On the side of a robot's elbow, a steel plate 4 mm thick carries a cable bundle, its connector and two saddles, and they need a lid against coolant spray and chips. Take the elbow's axis as the origin, with x forward and z up. The plate's edge is an arc of radius 53.2 mm about (2, 0) and one of 52.2 mm about (41, 142), joined by slightly bulged flanks of about 500 and 300 mm radius. The saddles are the tallest things on it, at 36.2 mm above the plate's outer face. The lid carries no load beyond a knock or a leaning hand. Fitters take it off to part the connector. 800 a year.

The lid follows the plate's outline, so it is a shallow dish about 260 mm long. At this volume a mould pays, and PC-ABS takes knocks.

Walls are 3 mm. The inside stands 37 mm above the plate, which clears the saddles by 0.8 mm; more height would only make the arm wider. The rim reaches 3.5 mm down over the plate's edge with about 0.7 mm of play, so spray has to turn a corner to get in. That alone doesn't keep coolant from the connector, so a bead of liquid gasket, which isn't drawn, closes the gap, and is renewed whenever the lid has been off. The rim brings the lid to within about 0.7 mm of its place; the screws have only 0.25 mm of room all round in their 4.5 mm holes, so the fitter shifts the lid until they start.

The sides lean in 0.5 mm toward the top to leave the mould. A bevel about 12 mm wide runs round the top edge, where a sharp corner would catch on doors.

Five M4 screws stand at even steps, 9 mm inside the outline. Each sits at the bottom of a moulded well with a 4 mm floor, so its 8 mm length just uses the plate's 4 mm of thread and the head stays below the surface.

The part in build123d (millimetres):

```python
"""Elbow cable cover. The elbow's axis is the y axis; the plate's outer face lies at y = 180, and the lid rises from it along +y."""

import math
from functools import cache
from typing import NamedTuple
from build123d import *

STOCK = 2.5
COVER_WALL = 3
SEAM = 0.5
CABLE_PLATE = 4
ELBOW_CABLE_TOP = 220
CABLE_SEAT = 4
J3_HUB_FAR = 174
DUCT_END = J3_HUB_FAR + 2
PITCH = {3: 0.5, 4: 0.7, 5: 0.8, 6: 1, 8: 1.25, 10: 1.5, 12: 1.75, 16: 2}
CLEAR = {3: 3.4, 4: 4.5, 5: 5.5, 6: 6.6, 8: 9, 10: 11, 16: 18}
WASHERS = {5: (5.3, 10, 1), 10: (10.5, 20, 2)}  # ISO 7089, hardened to 300 HV
SIDE = Plane.XZ  # outlines in x and z; heights run toward the viewer, along -y
X, Y, Z = Vector(1, 0, 0), Vector(0, 1, 0), Vector(0, 0, 1)


def spans(circles):
    """A smooth outline round circles (x, y, r), anticlockwise; r is negative in a hollow, and a fourth number is the radius of the flank to the next.
    Gives each line or arc as its start, the outward normals at both ends, and its centre and radius."""
    links = []
    for (x0, y0, r0, *flank), (x1, y1, r1, *_) in zip(circles, circles[1:] + circles[:1]):
        a, b = Vector(x0, y0), Vector(x1, y1)
        gap, u = (b - a).length, (b - a).normalized()
        if flank:
            da, db = flank[0] - r0, flank[0] - r1
            along = (gap**2 + da**2 - db**2) / (2 * gap)
            centre = a + u * along + Z.cross(u) * math.copysign(math.sqrt(da**2 - along**2), flank[0])
            links.append((a + (a - centre) * (r0 / da), (a - centre) / da, (b - centre) / db, centre, flank[0]))
        else:
            lean = (r0 - r1) / gap
            normal = u * lean - Z.cross(u) * math.sqrt(1 - lean**2)
            links.append((a + normal * r0, normal, normal, None, 0))
    out = []
    for (x, y, r, *_), before, link in zip(circles, links[-1:] + links, links):
        out += [(Vector(x, y) + before[2] * r, before[2], link[1], Vector(x, y), r), link]
    return out


def turn_of(n0, n1, r):
    """Degrees through which an arc of an outline turns."""
    angle = math.degrees(math.atan2(n0.cross(n1).Z, n0.dot(n1)))
    return angle % 360 if r > 0 else -(-angle % 360)


def outline(circles, inset=0, height=0, at=Plane.XY):
    """The outline as a wire, drawn in by inset."""
    parts, edges = spans(circles), []
    for (start, n0, n1, centre, r), (end, *_) in zip(parts, parts[1:] + parts[:1]):
        a, b = start - n0 * inset + Z * height, end - n1 * inset + Z * height
        if centre is None:
            edges.append(Edge.make_line(a, b))
        else:
            edges.append(Edge.make_three_point_arc(a, centre + n0.rotate(Axis.Z, turn_of(n0, n1, r) / 2) * (r - inset) + Z * height, b))
    return at * Wire(edges)


def swept(circles, profile, at=Plane.XY):
    """A solid whose edge follows profile, rows of (inset, height), all round the outline; a row of four numbers first names a point on an arc."""
    parts, faces = spans(circles), []
    for (start, n0, n1, centre, r), (end, *_) in zip(parts, parts[1:] + parts[:1]):
        spot = lambda inset, height: start - n0 * inset + Z * height
        for a, b in zip(profile, profile[1:]):
            edge = Edge.make_line(spot(*a[-2:]), spot(*b)) if len(b) == 2 else Edge.make_three_point_arc(spot(*a[-2:]), spot(*b[:2]), spot(*b[2:]))
            if centre is None:
                faces.append(Face.extrude(edge, end - start))
            else:
                faces.append(Face.revolve(edge, abs(turn_of(n0, n1, r)), Axis(centre, Z if r > 0 else -Z)))
    solid = Solid(Shell(faces + [Face(outline(circles, *profile[k][-2:])) for k in (0, -1)]))
    return at * solid.fix()


def turned(profile, at=Plane.XY):
    """A solid of revolution about the plane's normal, from (radius, height) corners."""
    return at * Solid.revolve(Face(Wire.make_polygon([(r, 0, h) for r, h in profile])), 360, Axis.Z)


def barrel(profile, at=Plane.XY):
    return turned([(0, profile[0][1]), *profile, (0, profile[-1][1])], at)


def spaced(circles, inset, count, start=0):
    """Spots at even steps round an outline."""
    wire = outline(circles, inset)
    return [tuple(wire.position_at((start + k) / count))[:2] for k in range(count)]


def facing(way, level, u=0, v=0):
    """The plane at that level of an axis, looking that way; its x and y are the other two axes in order, y reversed where the hand requires."""
    normal = {"X": X, "Y": Y, "Z": Z}[way[1]]
    first, second = [a for a in (X, Y, Z) if a != normal]
    return Plane(normal * level + first * u + second * v, x_dir=first, z_dir=normal if way[0] == "+" else -normal)


def seen(way, spots):
    """Spots given along the other two axes, as that way's plane has them."""
    return [(u, v if way in ("+X", "-Y", "+Z") else -v) for u, v in spots]


def on_spots(at, spots):
    return [at.shift_origin(at.from_local_coords((u, v, 0))) for u, v in spots]


class Cut(NamedTuple):
    """One machined feature. The plane's normal points to the spindle; metal goes from `above` over the plane to `depth` under it."""
    kind: str
    name: str
    at: Plane
    size: tuple
    depth: float = 0
    above: float = 0
    spots: tuple = ((0, 0),)


def drilled(name, at, spots, d, depth, above=1):
    return Cut("drill", name, at, (d,), depth, above, spots)


def sunk(name, at, spots, d, above=STOCK + 1):
    return Cut("sink", name, at, (d,), 0, above, spots)


def tapped(name, at, spots, m, depth, pitch=None, above=1):
    return Cut("tap", name, at, (m, pitch or PITCH[m]), depth, above, spots)


class Bolts(NamedTuple):
    """A set of screws. The plane lies where the thread begins and looks toward the heads."""
    at: Plane
    spots: list
    m: int
    length: int
    grip: float
    kind: str = "Cap"
    washer: float = 0  # its share of the grip

    def taps(self, name, depth=0):
        return tapped(name, self.at, self.spots, self.m, depth or math.ceil(self.length - self.grip + 1.6 * PITCH[self.m]))

    def holes(self, name):
        return drilled(name, self.at.offset(self.grip), self.spots, CLEAR[self.m], self.grip + 1)

    def pads(self, name, d=None, above=STOCK + 1):
        return sunk(name, self.at, self.spots, d or 2 * self.m + 6, above)

    def seats(self, name, above):
        """Spot faces for the washers."""
        return sunk(name, self.at.offset(self.grip - self.washer), self.spots, WASHERS[self.m][1] + 1, above)

    def places(self):
        return [at.location for at in on_spots(self.at.offset(self.grip), self.spots)]

    def rods(self, r, low, high, taper=0):
        return [barrel([(r, low), (r + taper * (high - low), high)], at) for at in on_spots(self.at, self.spots)]


def bolts(way, level, spots, m, length, grip, kind="Cap"):
    return Bolts(facing(way, level), seen(way, spots), m, length, grip, kind)


ELBOW_CABLE_PLAN = [(2, 0, 57, 500), (41, 142, 56, 300)]
ELBOW_CABLE_BOLTS = bolts("+Y", DUCT_END + CABLE_PLATE, spaced(ELBOW_CABLE_PLAN, 9, 5, 0.3), 4, 8, CABLE_SEAT, "Pan")
WELL_DEEP, WELL_DRAFT = 170, 2


def wells(sets, plan, r, reach, below=0):
    """A drafted well over each screw's seat, drawn out by reach toward the nearest edge of the plan."""
    edge, solids = outline(plan[0], at=plan[1]), []
    for screws in sets:
        for at in on_spots(screws.at.offset(screws.grip), screws.spots):
            spot = at.origin - plan[1].z_dir * plan[1].z_dir.dot(at.origin - plan[1].origin)
            outward = edge.distance_to_with_closest_points(spot)[1] - spot
            outward -= at.z_dir * outward.dot(at.z_dir)
            if reach:
                solids.append(swept([(0, 0, r), (reach, 0, r + 0.01)], [(0, -below), (-WELL_DRAFT, WELL_DEEP)], Plane(at.origin, x_dir=outward, z_dir=at.z_dir)))
            else:
                solids.append(barrel([(r, -below), (r + WELL_DRAFT, WELL_DEEP)], at))
    return solids


def bosses(sets, plan, r, tie=30, floor=COVER_WALL):
    """The wall round each well, tied to the cover's side."""
    return wells(sets, plan, r + 2.2, tie, floor)


def cable_cover_skin(plan, plate, top, wall=0):
    """A lid with a broad bevel, whose rim wraps the edge of its plate."""
    return swept(plan, [(wall, wall - plate - SEAM), (wall + 0.5, 12 - top + 0.4 * wall), (12 + 0.4 * wall, wall - top)], SIDE)


@cache
def elbow_cable_cover_outside():
    return cable_cover_skin(ELBOW_CABLE_PLAN, DUCT_END, ELBOW_CABLE_TOP) - wells([ELBOW_CABLE_BOLTS], (ELBOW_CABLE_PLAN, SIDE), 4.8, 0)


outside = elbow_cable_cover_outside()
room = cable_cover_skin(ELBOW_CABLE_PLAN, DUCT_END, ELBOW_CABLE_TOP, COVER_WALL)
sets = [ELBOW_CABLE_BOLTS]
posts = bosses([ELBOW_CABLE_BOLTS], (ELBOW_CABLE_PLAN, SIDE), 4.8, floor=CABLE_SEAT)
trims = ()
within = None

with BuildPart() as hollow:
    add(room)
    add(posts, mode=Mode.SUBTRACT)
with BuildPart() as cover:
    add(outside)
    add(hollow.part, mode=Mode.SUBTRACT)
    if within:
        add(within, mode=Mode.INTERSECT)
    add([hole for screws in sets for hole in screws.rods(CLEAR[screws.m] / 2, -1, screws.grip + 1)], mode=Mode.SUBTRACT)
    for trim in trims:
        add(trim, mode=Mode.SUBTRACT)

result = cover.part
```
